Fingers must be kept out of two meshing gears on the back of a hand-cranked ring roller. Datum: the rear plate's bare face, which carries about 0.1 mm of paint.

- Gears: 50 mm over the tips, on axes 45 mm apart, from 1.5 to 29.5 mm off the plate. Their shafts end 32.5 mm off it, except that one goes on outwards at 15.95 mm diameter.
- Plate: it backs a rim up to 29.5 mm from the axes and from the line joining them, and no further.
- Two hex posts, 40 mm long with M5 threads in their ends, stand 21 mm either side of the midpoint between the axes, square to their line.
- The crank's sleeve turns 43 mm off the plate.

The gears must be greased without taking the cover off. It gets knocks, scale and greasy hands, and no working load. 3,000 a year are wanted.

At 3,000 a year a drawing tool pays for itself and gives a closed shell without seams. The cover is 1 mm DC01 sheet, deep drawn, trimmed, pierced and chromed.

It is a round-ended box, 59 mm wide on 45 mm centres, which is all that the plate can back. Inside, the gear tips have 3.5 mm of room. The end wall rests on the 40 mm posts and its outer face lies at 41 mm, 2 mm short of the crank's sleeve. The rim stops 0.1 mm short of the bare plate, to seat on the paint. The edge round the end wall has a 3 mm outside radius for the draw.

All holes are pierced after drawing, so that they stay round and in place: 20 mm round the shaft, two of 6 mm for the M5 screws, and one of 8 mm in the side wall. The last faces the teeth of the gear on the long shaft, 16 mm off the plate, and lets grease in but no finger.

CAD program (CadQuery, mm):

```python
"""Gear cover."""

import cadquery as cq

MODULE = 2.5
TEETH = 18
TOP_R = 29.5
COVER_H, COVER_T, COVER_EDGE, PAINT = 41, 1, 3, 0.1  # the rim seats on the rear plate's paint
COVER_HOLE = 6
COVER_SCREW_AT = 21
COVER_BORE = 20
GREASE_HOLE, GREASE_AT = 8, (-15, 16)  # in the -Y wall, facing the teeth of the gear on the long shaft


def cover_form(inset, height=COVER_H - PAINT):
    """The cover as a solid, made smaller by inset."""
    width = 2 * (TOP_R - inset)
    return (
        cq.Workplane("XY", origin=(0, 0, COVER_H - height))
        .slot2D(MODULE * TEETH + width, width)
        .extrude(height - inset)
        .faces(">Z")
        .edges()
        .fillet(COVER_EDGE - inset)
    )


cover = (
    cover_form(0)
    .cut(cover_form(COVER_T))
    .copyWorkplane(cq.Workplane("XY", origin=(0, 0, COVER_H)))
    .pushPoints([(-MODULE * TEETH / 2, 0)])
    .hole(COVER_BORE)
    .copyWorkplane(cq.Workplane("XY", origin=(0, 0, COVER_H)))
    .pushPoints([(0, -COVER_SCREW_AT), (0, COVER_SCREW_AT)])
    .hole(COVER_HOLE)
    .copyWorkplane(cq.Workplane("XZ", origin=(0, -TOP_R, 0)))
    .pushPoints([GREASE_AT])
    .hole(GREASE_HOLE, 2 * COVER_T)
)

result = cover
```
